The walls of our laser cabin are welded frames, 3,550 mm high, bolted side by side. Where two meet, their edge tubes touch, each showing a 40 mm wide face to the inside. Welded frames are never quite straight, so some joints will gape by a millimetre or two, and scattered laser light could pass straight through.

Design a cover for these joints. It must work over the full height, from the floor to the roof, and still let the frames be unbolted and taken apart. It should stand no more than 10 mm into the cabin and must not burn or age under stray light and spatter. There are ten joints in a cabin, so 200 a year.

Light goes straight, so a joint is safe once something opaque laps well past both its edges. A steel flat does that without ageing, and stock flat of 60 x 3 mm needs only a saw cut to 3,550 mm. Sheet would have to be cut and would bring nothing more.

Centred on the joint, 60 mm gives a lap of 30 mm on each frame. That lies within the 40 mm faces of the edge tubes, so the strip always has flat steel behind it. If a joint gapes by 2 mm, 28 mm or more of lap remains.

The strip is stitch-welded to one frame only and merely lies against the other, so the frames still come apart. In S235 it welds like the frame and takes the same paint. It stands 3 mm into the cabin.

The model, in FreeCAD:

```python
"""Seam strip."""

import FreeCAD as App
import Part
from FreeCAD import Vector

WALL_H = 3550
SEAM_LAP, SEAM_T = 30, 3  # a strip on one wall frame laps over its neighbour, so that no light passes between them

result = Part.makeBox(2 * SEAM_LAP, SEAM_T, WALL_H, Vector(-SEAM_LAP, -SEAM_T, 0))
Part.show(result)
```
